- Job: carry 15 mA from the rim of a CR2032, which is its plus pole, to the board above.
- Datum: the cell's axis at the board's underside; seen from above, x points right and y up the page in the board's plane; z down (so the axes are left-handed), in mm.
- Rim: radius 10, from z 1.4 to 4.3. The minus face above it, ⌀17.6, must not be touched.
- The cell is pushed in from below, and has a wall to lean on at x −10.05.
- Board: 1 thick, with a plated slot 4.2 long in y and 1.2 wide at (13.3, −8), for soldering.
- Room beside the cell: out to x 11.2, y −10.3 to 3.5, down to the door at z 3.5; from y −2.3 to 2.3 the door is hollowed to z 4.3. Beyond x 11.2 only the first 2 mm under the board are free.
- At least 1 N on the rim. 200,000 a year.

The cell slides past this contact on its way in, so the spring must work sideways and have a lead-in. I use stainless spring steel strip, 0.3 mm thick, with a tensile strength of at least 1500 MPa. It is stamped so that its bends lie across the rolling direction, as strip this hard could crack along it, then bent, and nickel plated so that it takes solder.

A foot and leg, 3 mm wide, are soldered at the slot. The strip then turns down, and a leaf 1.6 mm high runs along y beside the cell. It stands 0.65 mm inside the rim's place. A full-sized cell gives way by 0.05 mm to its far wall, is pressed against it, and pushes the leaf out by 0.6 mm.

But a CR2032 may be as small as ⌀19.7, and such a cell pushes the leaf out by only 0.3 mm. Bending over its full 8 mm, the leaf then gives 3 × 185,000 × 0.0036 × 0.3 / 8³ = 1.2 N. A full-sized cell gets 2.3 N, at 780 MPa. If the wide root doesn't give, only 6.5 mm bends, which makes 4.4 N and nearly 1200 MPa; so the strip must be that hard.

A leaf of phosphor bronze, 0.5 mm inside the rim's place, would do for a full-sized cell, with 1.0 N. But the smallest would push it out by only 0.15 mm, for 0.35 N, or 0.65 N if the root doesn't give, and miss the 1 N.

At the tip a flare leans out 35 degrees. It stands back by 0.68 mm, more than the 0.6 mm by which a full-sized cell pushes the leaf out, so the cell's rounded edge pushes the leaf aside.

CAD program (CadQuery, mm):

```python
"""Plus contact. A leaf that presses on the cell's rim with at least 1 N; the flare at its tip lets the cell push it aside.

The origin lies at the brief's (10.55, -8, 0). y and z run as in the brief, z down from the board; +x points toward the cell, against the brief's x.
"""

import math

import cadquery as cq

CONTACT_T = 0.3  # stainless spring steel, at least 1500 MPa
CONTACT_W = 3
CONTACT_FOOT = 2.15  # from the board's slot, this stands the leaf 0.65 inside the rim's place
CONTACT_R = 0.9
LEG = 0.8
PLUS_ARM, PLUS_TIP, PLUS_W, PLUS_DROP = 8, 1.5, 1.6, 2.8
FLARE_ANGLE, FLARE_L = 35, 0.8  # the lead-in for the cell

outer_r = CONTACT_R + CONTACT_T
flare_a = math.radians(FLARE_ANGLE)

flare = (
    cq.Workplane("XZ", origin=(0, PLUS_ARM, 0))
    .moveTo(outer_r, PLUS_DROP - 0.1)
    .lineTo(outer_r, PLUS_DROP)
    .tangentArcPoint(
        (outer_r * math.cos(flare_a), PLUS_DROP + outer_r * math.sin(flare_a)), relative=False
    )
    .polarLine(FLARE_L, 90 + FLARE_ANGLE)
    .polarLine(CONTACT_T, 180 + FLARE_ANGLE)
    .polarLine(FLARE_L, FLARE_ANGLE - 90)
    .tangentArcPoint((CONTACT_R, PLUS_DROP), relative=False)
    .lineTo(CONTACT_R, PLUS_DROP - 0.1)
    .close()
    .extrude(PLUS_TIP, both=True)
)

arm = cq.Workplane("XY", origin=(CONTACT_R, 0, PLUS_DROP - PLUS_W)).box(
    CONTACT_T, PLUS_ARM + PLUS_TIP, PLUS_W, centered=False
)

# Strip whose foot lies on z = 0 behind the origin, with a leg from its heel toward -z
contact = (
    cq.Workplane("XZ")
    .moveTo(-CONTACT_FOOT - outer_r, -CONTACT_R - LEG)
    .lineTo(-CONTACT_FOOT - outer_r, -CONTACT_R)
    .tangentArcPoint((-CONTACT_FOOT, CONTACT_T), relative=False)
    .lineTo(0, CONTACT_T)
    .tangentArcPoint((CONTACT_R, outer_r), relative=False)
    .lineTo(CONTACT_R, PLUS_DROP)
    .lineTo(outer_r, PLUS_DROP)
    .lineTo(outer_r, outer_r)
    .tangentArcPoint((0, 0), relative=False)
    .lineTo(-CONTACT_FOOT, 0)
    .tangentArcPoint((-CONTACT_FOOT - CONTACT_R, -CONTACT_R), relative=False)
    .lineTo(-CONTACT_FOOT - CONTACT_R, -CONTACT_R - LEG)
    .close()
    .extrude(CONTACT_W / 2, both=True)
    .union(arm)
    .union(flare)
)

result = contact
```
